This is one of two uprights of a weight tower. It also hides the lifting cable.

Datum: the upright's centreline at the top of its foot plate. "Outward" is away from the stack, square to the upright's side faces.

- Crossmembers meet a flat inner face 30 mm inward. A tie's flange meets a flat outer face 30 mm outward; its two M10 threads are 237 and 407 mm up, 15 mm forward.
- The cable rises 11 mm outward, 15 mm rearward.
- Lower pulley, 120 × 20 mm: centre 157 mm up, 29 mm outward, 36 mm forward, its disc turned 20° from the side faces. Its 10 mm plate leaves through the front edge.
- Upper pulley, same size: centre 1,487 mm up, 40 mm inward, 4 mm forward, its disc 20° from square to the side faces.
- A rear cover needs five M5 fixings 75 mm rearward, from 57 mm up, every 360 mm.
- Height limit 1,585 mm above the floor, which is 13 mm below the datum.

The tower's head presses down with 1.5 kN. 400 a year.

The cable and parts of both pulleys must fit inside, so this is a hollow section: S235 flat oval tube, 150 × 60 × 2.5 mm, sawn to 1,572 mm. The upper pulley's rim stops about 8 mm from the far wall.

Each pulley enters through a milled window 130 mm high, which leaves 5 mm above and below its rim. The upper window is 80 mm wide and goes through the inner wall only. The lower one is 112 mm wide, runs past the front edge and is 13.5 mm deep, so that the skewed pulley and its plate can pass through the rounded front.

The lower window leaves about 660 mm² of steel. Under 1.5 kN that is some 2 MPa of direct stress, so strength doesn't set the wall.

Two 18 mm holes through both sides take crush tubes for the tie's bolts. Five 7 mm holes along the rear round take M5 rivet nuts, since the closed tube gives no access for loose ones. Powder coat follows welding.

The part in CadQuery (millimetres):

```python
"""Right upright. The cable rises inside it, from a pulley in the outer window to one in the inner window.

Drawn lying down: x runs up from the datum, y rearward, z inward.
"""

import cadquery as cq

OVAL_H, WALL = 50, 2.5
HALF = OVAL_H / 2
THIN = 5
THICK = 10
SOLE = 8
FOOT_TOP = SOLE + THIN
BOLT_PITCH = 170
RAIL_Z = 60
SLEEVE_D = 18
TOWER_H = 1585
UPRIGHT_W = 150
UPRIGHT_H = 60
REAR_CLAMP_Z = range(70, 1511, 360)
TIE_Z = 335
TIE_OFF = -15
PULLEY_BEARING = (15, 20.4, 32, 9)
PULLEY_R = 54
SPACER_L = 7.5
TOP_PULLEY_Z = 1500
GUARD_T = 2
WINDOW_H = 130
RAIL_TOP = RAIL_Z + HALF
UPRIGHT_L = TOWER_H - FOOT_TOP
CHEEK = SPACER_L + PULLEY_BEARING[3] / 2  # from a pulley's middle to the plate that carries it
CABLE_Z = RAIL_TOP + THICK + SPACER_L + GUARD_T + CHEEK
LOW_PULLEY_Z = CABLE_Z + PULLEY_R
FOOT_WINDOW = ((LOW_PULLEY_Z - FOOT_TOP, -32), 112, 13.5)  # place, width, depth
TOP_WINDOW = ((TOP_PULLEY_Z - FOOT_TOP, 0), 80, WALL + 1)


def oval_tube(length, w, h, wall=WALL):
    """Flat oval tube along x."""
    return (
        cq.Workplane("YZ")
        .slot2D(w, h)
        .slot2D(w - 2 * wall, h - 2 * wall)
        .extrude(length)
    )


def rear_holes():
    """Where the rear shroud's rivet nuts enter an upright."""
    return [(z - FOOT_TOP, 0) for z in REAR_CLAMP_Z]


def make_left_upright():
    holes = (
        cq.Workplane("XZ", origin=(0, UPRIGHT_W / 2, 0))
        .pushPoints(rear_holes())
        .circle(3.5)
        .extrude(2 * WALL)
    )
    return oval_tube(UPRIGHT_L, w=UPRIGHT_W, h=UPRIGHT_H).cut(holes)


part = make_left_upright()
for side, ((x, y), width, depth) in ((-1, FOOT_WINDOW), (1, TOP_WINDOW)):
    window = (
        cq.Workplane("XY", origin=(x, y, side * UPRIGHT_H / 2))
        .placeSketch(cq.Sketch().rect(WINDOW_H, width).vertices().fillet(9))
        .extrude(-side * depth)
    )
    part = part.cut(window)

tie_holes = (
    cq.Workplane("XY", origin=(TIE_Z - FOOT_TOP, TIE_OFF, 0))
    .rarray(BOLT_PITCH, 1, 2, 1)
    .circle(SLEEVE_D / 2)
    .extrude(UPRIGHT_H, both=True)
)

result = part.cut(tie_holes)
```
